Design the door over a toy car's battery. Safety rules ask that it opens only with a tool, that its screw stays with it, and that it bears a pull of 67 N. Datum: the body's middle at axle height, x forward, y to the right, z down.

- It lies on the cover's face at z 22.5, over an opening 26 × 45 mm whose inner edge ends at z 18.6.
- Two slots at x ±7.5, from y 23.9 to 27.5 and 5.3 mm wide, pass through the cover's 1.6 mm skin.
- An M2.5 steel nut sits in the cover, from z 18.6 to 20.6, at (−5, −27.6). The screw is 8 mm long with a 5 mm head and a thin neck, which takes a 4.5 mm clip.
- The battery's face is at z 24, with a 2 mm foam pad against it.
- The floor is at z 47; keep 15 mm clear.
- The door should stay shut while the screw is driven.
- 100,000 a year.

Hooks at one end and a screw at the other hold the door with a single fastener. It is moulded in ABS, 30 × 63.6 mm and 4.4 mm high. Its inside lies 1.3 mm above the battery, so the 2 mm pad is squeezed and stops rattles.

The hooks' toes reach 1.6 mm behind the cover's skin. They go in with the door tilted, so the rim beyond them is eased by 7.5 degrees.

A latch holds the door while the screw is driven. It is a beam 1.7 mm thick, moulded in and running across the door, with a barb that catches 0.6 mm under the opening's edge. Its window ends the travel at 1.9 mm, which protects the beam. Windows over the barb and toes let the tool form them without slides.

The screw's head is sunk from outside. A recess inside takes the clip, which keeps the screw in the door.

The part in CadQuery (millimetres):

```python
"""Battery door. Built with its ribs up. Two hooks hold one end, a push latch and a captive screw the other."""

import cadquery as cq
from math import cos, radians, tan

WALL = 1.6
DRAFT = 1
PIN_DRAFT = 0.6
PLAY = 0.15  # a side, between mouldings
HEAD_D = 5.4
TUB_Z = 18.5
COVER_Y = 33.1
COVER_Z = 22.5
COVER_SIDE_DRAFT = 1.5
COVER_EDGE = 1.4
RIB_COUNT, RIB_PITCH, RIB_H = 26, 1.8, 0.5
DOOR_X, DOOR_Y, DOOR_H = 15, 31.8, 4.4
DOOR_SCREW_AT = (-5, -27.6)
DOOR_SCREW_D = 2.5
CLIP_D = 4.5
HOOK_X, HOOK_Y, HOOK_W, HOOK_T, HOOK_TOE, DOOR_SWING = 7.5, 27.4, 5, 1.5, 1.7, 7.5
HATCH_Y = 22.4
LATCH_ROOT_X, LATCH_X, LATCH_T, LATCH_BARB, LATCH_TRAVEL, LATCH_Z = -10.9, (3.6, 9.4), 1.8, 0.6, 1.9, 22.6  # lets go at 1.3 N


def lean(height, draft=DRAFT):
    return abs(height) * tan(radians(draft))


def four(x, y):
    return [(x, y), (-x, y), (-x, -y), (x, -y)]


def mirrored(half):
    """A closed outline from its half on one side of the first axis."""
    return [*half, *((u, -v) for u, v in reversed(half))]


def inset(points, by):
    """A polygon with every side moved inward."""
    turn = 1 if sum(a[0] * b[1] - a[1] * b[0] for a, b in zip(points, [*points[1:], points[0]])) > 0 else -1
    moved = []
    for a, b, c in zip([points[-1], *points], points, [*points[1:], points[0]]):
        m, n = (cq.Vector(p[1] - q[1], q[0] - p[0], 0).normalized() * turn for p, q in ((a, b), (b, c)))
        corner = cq.Vector(b[0], b[1], 0) + (m + n) * (by / (1 + m.dot(n)))
        moved.append((corner.x, corner.y))
    return moved


def faceted(sections):
    """A loft with flat faces through polygons of as many corners."""
    sides = [(a[k - 1], a[k], b[k], b[k - 1]) for a, b in zip(sections, sections[1:]) for k in range(len(a))]
    faces = [
        cq.Face.makeFromWires(cq.Wire.makePolygon([cq.Vector(*p) for p in f], close=True))
        for f in (sections[0], *sides, sections[-1])
    ]
    return cq.Solid.makeSolid(cq.Shell.makeShell(faces))


def boss(d, z0, z1, draft=DRAFT):
    """A round boss or hole, d across at z0, that narrows toward z1 by its draft."""
    height = abs(z1 - z0)
    direction = cq.Vector(0, 0, 1 if z1 > z0 else -1)
    return cq.Workplane(obj=cq.Solid.makeCone(d / 2, d / 2 - lean(height, draft), height, cq.Vector(0, 0, z0), direction))


def block(x, y, z0, z1, draft=DRAFT):
    """A drafted block. x and y are a span, or a half size about the middle."""
    (x0, x1), (y0, y1) = (v if isinstance(v, tuple) else (-v, v) for v in (x, y))
    return (
        cq.Workplane("XY", origin=((x0 + x1) / 2, (y0 + y1) / 2, z0))
        .rect(x1 - x0, y1 - y0)
        .extrude(z1 - z0, taper=draft)
    )


def tray(half_x, half_y, z0, z1, end_draft, corner):
    """A block with round corners and a bevelled top edge."""
    shape = faceted([[(x, y, z) for x, y in four(half_x - lean(z - z0, end_draft), half_y - lean(z - z0, COVER_SIDE_DRAFT))] for z in (z0, z1)])
    return (
        cq.Workplane(obj=shape)
        .edges("not #Z")
        .fillet(corner)
        .faces(">Z")
        .edges()
        .chamfer(COVER_EDGE)
    )


def ribs(half_y, z0, z1, reach, less=()):
    """Ribs that run up both flanks and over the top, as far as reach along the car."""
    y = half_y - lean(z1 - z0 - COVER_EDGE, COVER_SIDE_DRAFT)
    band = mirrored([(z0, half_y), (z1 - COVER_EDGE, y), (z1, y - COVER_EDGE)])

    def foot(x, out, side):
        return (x, side * (half_y + out / cos(radians(COVER_SIDE_DRAFT))), z0)

    def path(x, out):
        return [foot(x, out, 1), *((x, v, z) for z, v in inset(band, -out)[1:-1]), foot(x, out, -1)]

    corners = zip(*(path(x, out) for x, out in ((-0.8, -0.1), (-0.2, RIB_H), (0.2, RIB_H), (0.8, -0.1))))
    rib = faceted(list(corners))
    places = [(k - (RIB_COUNT - 1) / 2) * RIB_PITCH for k in range(RIB_COUNT)]
    row = cq.Workplane(obj=cq.Compound.makeCompound([rib.moved(cq.Location(cq.Vector(x, 0, 0))) for x in places if abs(x) < reach]))
    for tool in less:
        row = row.cut(tool)
    return row


DOOR_TOP = COVER_Z + DOOR_H
DOOR_SCREW_SEAT, CLIP_SEAT = COVER_Z + 2.8, COVER_Z + 1.5
HOOK_Z = COVER_Z - WALL - 0.1  # the toe's top
LATCH_Y = PLAY - HATCH_Y


def door_heel():
    """The rim is eased beyond the hooks, so that the door can swing on them."""
    end = DOOR_Y + 1
    heel = [(HOOK_Y, COVER_Z), (HOOK_Y, COVER_Z - 1), (end, COVER_Z - 1), (end, COVER_Z + lean(end - HOOK_Y, DOOR_SWING))]
    return cq.Workplane("YZ").polyline(heel).close().extrude(DOOR_X + 1, both=True)


def hook_windows():
    """For the mould's blades over the hooks' toes."""
    window = block(HOOK_W / 2 + 0.3, (HOOK_Y - 0.1, HOOK_Y + HOOK_TOE + 0.3), DOOR_TOP + 1, HOOK_Z, PIN_DRAFT)
    return [window.translate((x, 0, 0)) for x in (HOOK_X, -HOOK_X)]


def latch():
    """A spring beam across the door. Its free end is pushed toward the hooks, and carries a leg with the barb."""
    barb, back, toe = LATCH_Y - PLAY - LATCH_BARB, LATCH_Y + LATCH_T, TUB_Z - 2.2
    return (
        cq.Workplane("YZ")
        .polyline([
            (LATCH_Y + 0.08, LATCH_Z),
            (back, LATCH_Z),
            (back - 0.15, toe),
            (LATCH_Y + 0.15, toe),
            (barb, TUB_Z - 0.6),
            (barb, TUB_Z - 0.1),
            (LATCH_Y, TUB_Z - 0.1),
        ])
        .close()
        .extrude(DOOR_X, both=True)
        .intersect(block(LATCH_X, COVER_Y, LATCH_Z, toe))
        .union(block((1 - DOOR_X, LATCH_X[1]), (LATCH_Y + 0.08, back), LATCH_Z, DOOR_TOP - 0.6))
        .union(block(LATCH_X, (LATCH_Y + 0.08, back), LATCH_Z, DOOR_TOP + RIB_H))
    )


def latch_window():
    """Frees the beam and ends its travel, and leaves room for a fingernail and for the mould's blade over the barb."""
    beam = block((LATCH_ROOT_X, LATCH_X[1] + 1.4), (LATCH_Y - 1.4, LATCH_Y + LATCH_T + LATCH_TRAVEL), DOOR_TOP + 1, LATCH_Z)
    return beam.union(block((LATCH_X[0] - 1.7, LATCH_X[1] + 1.4), (LATCH_Y - 5, LATCH_Y), DOOR_TOP + 1, LATCH_Z))


back, tip = HOOK_Y - HOOK_T, HOOK_Y + HOOK_TOE
hook = block(HOOK_W / 2 + 0.05, (back - 0.05, HOOK_Y + 0.1), DOOR_TOP - 1, HOOK_Z - HOOK_T).union(
    block(HOOK_W / 2 - 0.1, (back + 0.5, tip), HOOK_Z, HOOK_Z - HOOK_T)
)

screw_at = (*DOOR_SCREW_AT, 0)
door = (
    tray(DOOR_X, DOOR_Y, COVER_Z, DOOR_TOP, 5, 2.6)
    .cut(block(DOOR_X - 1.9, DOOR_Y - 2, COVER_Z, DOOR_TOP - WALL, draft=5).edges("not #Z").fillet(1))
    .cut(door_heel())
    .union(block(HEAD_D / 2 + 1.3, (-2.6, HEAD_D / 2 + 1.3), DOOR_TOP - 1, COVER_Z).translate(screw_at))
)
for x in (HOOK_X, -HOOK_X):
    door = door.union(hook.translate((x, 0, 0)))
for window in (latch_window(), *hook_windows()):
    door = door.cut(window)
door = (
    door.union(latch())
    .cut(boss(HEAD_D, DOOR_TOP + 1, DOOR_SCREW_SEAT).translate(screw_at))
    .cut(boss(CLIP_D + 0.5, COVER_Z, CLIP_SEAT).translate(screw_at))
    .cut(cq.Workplane("XY", origin=(*DOOR_SCREW_AT, COVER_Z)).circle((DOOR_SCREW_D + 0.2) / 2).extrude(DOOR_H))
)
screw_room = boss(HEAD_D + 0.1, DOOR_TOP + 1, DOOR_SCREW_SEAT + 0.1).translate(screw_at)
door = door.union(ribs(DOOR_Y, COVER_Z, DOOR_TOP, DOOR_X - 3, (latch_window(), screw_room, door_heel(), *hook_windows())))

result = door
```
